- Ties the two long sides of a crate conveyor and its run-out stand together, and carries what runs along them. The sides' inner faces are 650 mm apart and close off both ends of the part.
- Datum: the part's top face, at mid-length.
- In five places, two chain rails rest on top at ±200 mm. In the other two, slide rods are seated at 0 and ±175 mm: in one on top, in the last, where they slope down, on the top's rounded edge.
- Load: a stack of 800 N, taken wholly by one piece and shared equally by its seats.
- Below, the chains' return runs pass about 54 mm under the datum, at ±200 mm. Light chain supports hang from three of the pieces.
- One of the seven must let a 32 mm conduit through from end to end.
- Hosed daily.
- 210 a year.

The worst case is three seats of 267 N each. The end reactions are 400 N, so the middle sees 400 x 325 - 267 x 175 = 83 N m.

A 40 x 40 x 3 mm square tube in 304 has a section modulus of about 4,860 mm³, which gives 17 MPa. Its flat top takes rails and rod seats without machining, and its rounded edge takes the sloping rods in the last place. The 34 mm bore passes the 32 mm conduit, and about 14 mm remain above the returning chain.

The piece is sawn square to 650 mm and welded between the sides. Since the sides close its ends, a 6 mm hole in the middle of the underside lets hot gas out during welding and any water out later. The same piece serves all seven places, so there is one saw stop and one drill jig.

CAD program (FreeCAD, mm):

```python
"""Cross tube, lying along y with z up. The origin is in the middle of the tube, 20 below the datum on its top face."""

import FreeCAD as App
import Part
from FreeCAD import Vector

TUBE = 40  # width and height of the tube
WALL = 3
LANE = 325  # half the room between the two sides
VENT_D = 6  # vents and drains a tube that is welded shut


def rounded_bar(w, h, radius):
    """A bar along y, centred on the origin, with its four long edges rounded."""
    bar = Part.makeBox(w, 2 * LANE, h, Vector(-w / 2, -LANE, -h / 2))
    long_edges = [e for e in bar.Edges if e.BoundBox.YLength > LANE]
    return bar.makeFillet(radius, long_edges)


def make_cross_tube():
    tube = rounded_bar(TUBE, TUBE, WALL + 1)
    tube = tube.cut(rounded_bar(TUBE - 2 * WALL, TUBE - 2 * WALL, 1))
    vent = Part.makeCylinder(VENT_D / 2, 2 * WALL, Vector(0, 0, -TUBE / 2 - WALL / 2))
    return tube.cut(vent)


result = make_cross_tube()
Part.show(result)
```
